- Covers the terminals on a robot's elbow, where the arm's cables branch to four motors.
- It closes against a flat, upright cast wall, 8 mm thick, that can be threaded. Datum: a point on that wall; x level, y up.
- Under it: a terminal strip 66 × 16 mm and 15 mm high, centred at (6, 6), on a lug 82 mm long; an upright strip 10 × 32 mm and 14 mm high, at (−45, 2), on a lug 46 mm long; and a cable window from (−37, −21) to (30, −3).
- Two 8 mm leads leave toward +x through M16 × 1.5 glands, 19 mm across flats, with 12 mm of thread.
- Two leads leave upward and two downward, 5 to 7 mm thick, through sealing grommets for 10 mm holes.
- Weld spatter, grinding dust and splashes: IP54.
- It comes off for service.
- 400 a year.

Spatter would mark or melt a plastic cover, so I mill this one from a block of 6061, open side first. It measures 126 × 58 × 22 mm.

The strips and the window fit a room 106 × 52 mm and 19 mm deep, with 4 mm over the taller strip for wires. The long sides and the top are 3 mm thick, and the four 10 mm grommet holes go through the long sides.

The ends are 10 mm thick because they do more work. The +x end gives the two glands their thread, at y = ±15, so that two 19 mm hexagons fit side by side. The wall runs on beneath them, and the hexagons reach 11 mm at their corners. With the axes 10.5 mm off the wall, a corner that ends up facing it would stand 0.5 mm past the open edge and hold the cover off its gasket. So all six cable holes are centred 11.5 mm off the wall, which leaves such a corner 0.5 mm clear. The glands' threads reach 2 mm into the room, and there they are cut 0.5 mm into its ceiling, which keeps 2.5 mm. One M4 screw passes down through each end at x = ±58, outside the sealed room. Its head is sunk 5 mm. The open edge is flat all round and takes liquid gasket.

The part in build123d (millimetres):

```python
"""Junction box."""

import math
from typing import NamedTuple
from build123d import *

PITCH = {3: 0.5, 4: 0.7, 5: 0.8, 6: 1, 8: 1.25, 10: 1.5, 12: 1.75, 16: 1.5, 20: 1.5}  # M16 and M20: the fine threads of cable glands
CLEARANCE = {3: 3.4, 4: 4.5, 5: 5.5, 6: 6.6, 8: 9, 10: 11, 12: 13.5}
HEAD = {3: 5.5, 4: 7, 5: 8.5, 6: 10, 8: 13, 10: 16, 12: 18}  # ISO 4762
X, Y, Z = Vector(1, 0, 0), Vector(0, 1, 0), Vector(0, 0, 1)
ORIGIN = (0, 0)


def box(u0, u1, v0, v1, radius=0):
    return [(u0, v0, radius), (u1, v0, radius), (u1, v1, radius), (u0, v1, radius)]


def frame(origin, z=Z, x=X):
    return Plane(origin, x_dir=x, z_dir=z).location


def point(axis, spot, along):
    """The point at a spot of the plane across the axis: (y, z) for x, (x, z) for y, (x, y) for z."""
    return Vector(*{"x": (along, *spot), "y": (spot[0], along, spot[1]), "z": (*spot, along)}[axis])


class Bolts(NamedTuple):
    """A pattern of screws. The heads bear on the place's XY plane, and the shanks point to its -z."""

    place: Location
    spots: list
    size: int
    length: float
    grip: float  # from the head to the start of the tapped hole
    through: float = 0  # thickness of a wall that is tapped right through

    def on(self, place):
        return self._replace(place=place * self.place)

    def places(self):
        return [self.place * Pos(*spot) for spot in self.spots]

    @property
    def thread_depth(self):
        return self.through or math.ceil(self.length - self.grip + 1.5 * PITCH[self.size])

    @property
    def drill_depth(self):
        return self.through or self.thread_depth + math.ceil(2 * PITCH[self.size])


class Holes(NamedTuple):
    """Plain holes, drilled toward the place's -z."""

    place: Location
    spots: list
    diameter: float
    depth: float
    reamed: bool = False
    pointed: bool = False  # it ends in the drill's point

    def on(self, place):
        return self._replace(place=place * self.place)

    def places(self):
        return [self.place * Pos(*spot) for spot in self.spots]


class Gland(NamedTuple):
    thread: int
    flats: float
    height: float
    cable: float  # the thickest that it takes

    def port(self, place, wall):
        return Bolts(place, [ORIGIN], self.thread, GLAND_THREAD, 0, wall)


GLAND_THREAD = 12
GLAND = Gland(16, 19, 23, 10)
ELBOW_WALL = 8
JUNCTION_BOX, JUNCTION_DEPTH, JUNCTION_WALL = box(-63, 63, -29, 29, 4), 22, 3
JUNCTION_ROOM = box(-53, 53, -26, 26, 6)
JUNCTION_BOLTS = Bolts(Pos(0, 0, 17), [(-58, 0), (58, 0)], 4, 25, 17, ELBOW_WALL)
JUNCTION_ENTRY, LEAD_GROMMET = 11.5, (5, 10, 14)  # height of the cables' holes, which keeps the glands' corners off the wall; a sealing grommet's bore, hole and lip
JUNCTION_GLANDS = [GLAND.port(frame((JUNCTION_BOX[1][0], v, JUNCTION_ENTRY), X, Y), GLAND_THREAD) for v in (-15, 15)]  # motors 6 and 5
LEAD_HOLES = [Holes(frame((u, side * JUNCTION_BOX[2][1], JUNCTION_ENTRY), side * Y), [ORIGIN], LEAD_GROMMET[1], JUNCTION_WALL) for u, side in ((12, -1), (-24, -1), (30, 1), (-24, 1))]  # motors 3 and 4
CUT = Mode.SUBTRACT
AXES = {"x": X, "y": Y, "z": Z}
PLANES = {"x": Plane.YZ, "y": Plane.XZ, "z": Plane.XY}


def outline(corners):
    """Lines (start, None, end) and arcs (start, middle, end) round corners (u, v) or (u, v, radius)."""
    turns = []
    for k, corner in enumerate(corners):
        here, radius = Vector(corner[:2]), corner[2] if len(corner) > 2 else 0
        back, on = ((Vector(corners[(k + step) % len(corners)][:2]) - here).normalized() for step in (-1, 1))
        half = math.radians(back.get_angle(on)) / 2
        reach = radius / math.tan(half)
        middle = here + (back + on).normalized() * radius * (1 / math.sin(half) - 1) if radius else None
        turns.append((here + back * reach, middle, here + on * reach))
    edges = []
    for turn, following in zip(turns, turns[1:] + turns[:1]):
        if turn[1] is not None:
            edges.append(turn)
        if (following[0] - turn[2]).length > 1e-6:
            edges.append((turn[2], None, following[0]))
    return edges


def across(axis, along):
    return Plane(AXES[axis] * along, x_dir=PLANES[axis].x_dir, z_dir=PLANES[axis].z_dir)


def sketch(plane, corners):
    with BuildSketch(plane) as shape:
        with BuildLine():
            for start, middle, end in outline(corners):
                Line(start, end) if middle is None else ThreePointArc(start, middle, end)
        make_face()
    return shape.sketch


def prism(axis, corners, start, end, mode=Mode.ADD, edge=0):
    """Extrudes an outline along an axis; edge rounds the rims of both ends."""
    with BuildPart() as body:
        extrude(sketch(across(axis, start), corners), amount=end - start, dir=AXES[axis])
        if edge:
            ends = body.faces().filter_by(Axis((0, 0, 0), AXES[axis]))
            fillet([rim for face in ends for rim in face.edges()], edge)
    add(body.part, mode=mode)


def turned(profile, axis="z", centre=ORIGIN, mode=Mode.ADD):
    """Revolves corners (radius, along) about an axis."""
    outward = Y if axis == "x" else X
    origin = point(axis, centre, 0)
    revolve(sketch(Plane(origin, x_dir=outward, z_dir=outward.cross(AXES[axis])), profile), Axis(origin, AXES[axis]), mode=mode)


def cut_at(places, profile):
    with BuildPart() as tool:
        turned(profile)
    add([place * tool.part.solid() for place in places], mode=CUT)


def drill(*patterns):
    for holes in patterns:
        radius = holes.diameter / 2
        cut_at(holes.places(), [(0, 0), (radius, 0), (radius, -holes.depth), (0, -holes.depth - 0.6 * radius * holes.pointed)])


def clearance(bolts):
    return Holes(bolts.place, bolts.spots, CLEARANCE[bolts.size], bolts.grip)


def counterbore(bolts, depth):
    return Holes(bolts.place * Pos(0, 0, depth), bolts.spots, HEAD[bolts.size] + 1, depth)


def tap(*patterns):
    """Threads at their major diameter; a blind one ends in the tap drill's hole and point."""
    for bolts in patterns:
        major, minor = bolts.size / 2, round(bolts.size - PITCH[bolts.size], 1) / 2
        top, thread, floor = -bolts.grip, -bolts.grip - bolts.thread_depth, -bolts.grip - bolts.drill_depth
        end = [(0, thread)] if bolts.through else [(minor, thread), (minor, floor), (0, floor - 0.6 * minor)]
        cut_at(bolts.places(), [(0, top), (major, top), (major, thread), *end])


JUNCTION_EDGE = 1
JUNCTION_HOLES = [counterbore(JUNCTION_BOLTS, JUNCTION_DEPTH - JUNCTION_BOLTS.grip), clearance(JUNCTION_BOLTS)]

with BuildPart() as junction:
    prism("z", JUNCTION_BOX, 0, JUNCTION_DEPTH)
    chamfer(junction.faces().sort_by(Axis.Z)[-1].edges(), JUNCTION_EDGE)
    prism("z", JUNCTION_ROOM, 0, JUNCTION_DEPTH - JUNCTION_WALL, CUT)
    drill(*JUNCTION_HOLES, *LEAD_HOLES)
    tap(*JUNCTION_GLANDS)

result = junction.part
```
